The fixed lower body of a clean-room robot needs a round cover, standing on a flange. Four lugs guide it from inside, with curved faces at 105.35 mm radius and M4 threads 11 mm above the flange, at 61° and 156° either side of the connector side. There a panel 140 mm wide, set back 78 mm from the axis, must stay within reach of a hand. A moving skirt with a 227 mm bore surrounds the cover; its lower edge travels from 39 to 279 mm above the flange, and no gap may open. The ring that carries the skirt comes down to 246 mm above the flange; its bore is 219 mm, and its screws' ends reach in to 109 mm radius. The cover goes on from above, over a deck 209 mm across. It carries no load but a push by hand. Yearly need: 300.

This is a thin round wall with one opening, so I cut 1.5 mm 5052 sheet by laser, roll it, and weld the joint from inside. Turning it from thick tube would waste most of the metal. The joint lies at 180° from the window's middle, between the two rear lugs. Only 1.5° beside the window, it would leave a strip 2.8 mm wide that the weld could melt or warp. Its bead is ground flush inside, to pass the deck.

The outside is 214 mm and the bore 211. That gives 0.15 mm of play on the lugs, 1 mm all round over the deck, and 6.5 mm to the skirt, but only 2 mm to the screws' ends in the ring above. At 295 mm high it still overlaps the raised skirt by 16 mm.

The window spans 50° each way, a chord of 164 mm, so the whole panel shows. It runs from 5 to 36 mm above the flange, which keeps it below the skirt's lowest edge and leaves a closed rim at the foot. The rims and the window's edges are brushed to a 0.3 mm break, since hands reach in there. Four 4.5 mm holes meet the lugs' threads.

CAD program (CadQuery, mm):

```python
"""Base cover. Turned half round when fitted, so that its window looks toward -x."""

import math
import cadquery as cq


def polar(r, angle, centre=(0, 0)):
    return (centre[0] + r * math.cos(math.radians(angle)), centre[1] + r * math.sin(math.radians(angle)))


CLEARANCE = {2.5: 2.9, 3: 3.4, 4: 4.5, 5: 5.5, 6: 6.6}
EDGE_BREAK = 0.3  # brushed on to the cut edges of a rolled sheet
FLANGE_T = 10
COVER_D, SHEET_T = 214, 1.5
COVER_TOP = 305
COVER_SCREW_ANGLES, COVER_SCREW_Z = (24, -24, 119, -119), 21
SEAM_ANGLE, SEAM_W, SEAM_DEPTH = 180, 0.5, 0.2  # the cover's butt joint, from the middle of its window; it is welded from inside, and its bead ground flush to pass the deck
WINDOW_HALF_ANGLE, WINDOW_Z, WINDOW_H = 50, 15, 31

cover = (
    cq.Workplane("XY")
    .circle(COVER_D / 2)
    .circle(COVER_D / 2 - SHEET_T)
    .extrude(COVER_TOP - FLANGE_T)
    .edges("%CIRCLE")
    .chamfer(EDGE_BREAK)
)

window_z0 = WINDOW_Z - FLANGE_T
window_z1 = window_z0 + WINDOW_H
window = (
    cq.Workplane("XY", origin=(0, 0, window_z0))
    .polyline([(0, 0), polar(COVER_D, -WINDOW_HALF_ANGLE), polar(COVER_D, WINDOW_HALF_ANGLE)])
    .close()
    .extrude(WINDOW_H)
)
cover = cover.cut(window)
cover = (
    cover.edges()
    .filter(lambda e: window_z0 - EDGE_BREAK < e.Center().z < window_z1 + EDGE_BREAK and e.Length() > 2 * SHEET_T)
    .chamfer(EDGE_BREAK)
)

seam = (
    cq.Workplane("XY")
    .pushPoints([polar((COVER_D + SEAM_W) / 2 - SEAM_DEPTH, SEAM_ANGLE)])
    .circle(SEAM_W / 2)
    .extrude(COVER_TOP - FLANGE_T)
)
cover = cover.cut(seam)

screw_hole = (
    cq.Workplane("YZ", origin=(COVER_D / 2 - 2 * SHEET_T, 0, COVER_SCREW_Z - FLANGE_T))
    .circle(CLEARANCE[4] / 2)
    .extrude(2 * SHEET_T)
)
for angle in COVER_SCREW_ANGLES:
    cover = cover.cut(screw_hole.rotate((0, 0, 0), (0, 0, 1), angle + 180))

result = cover
```
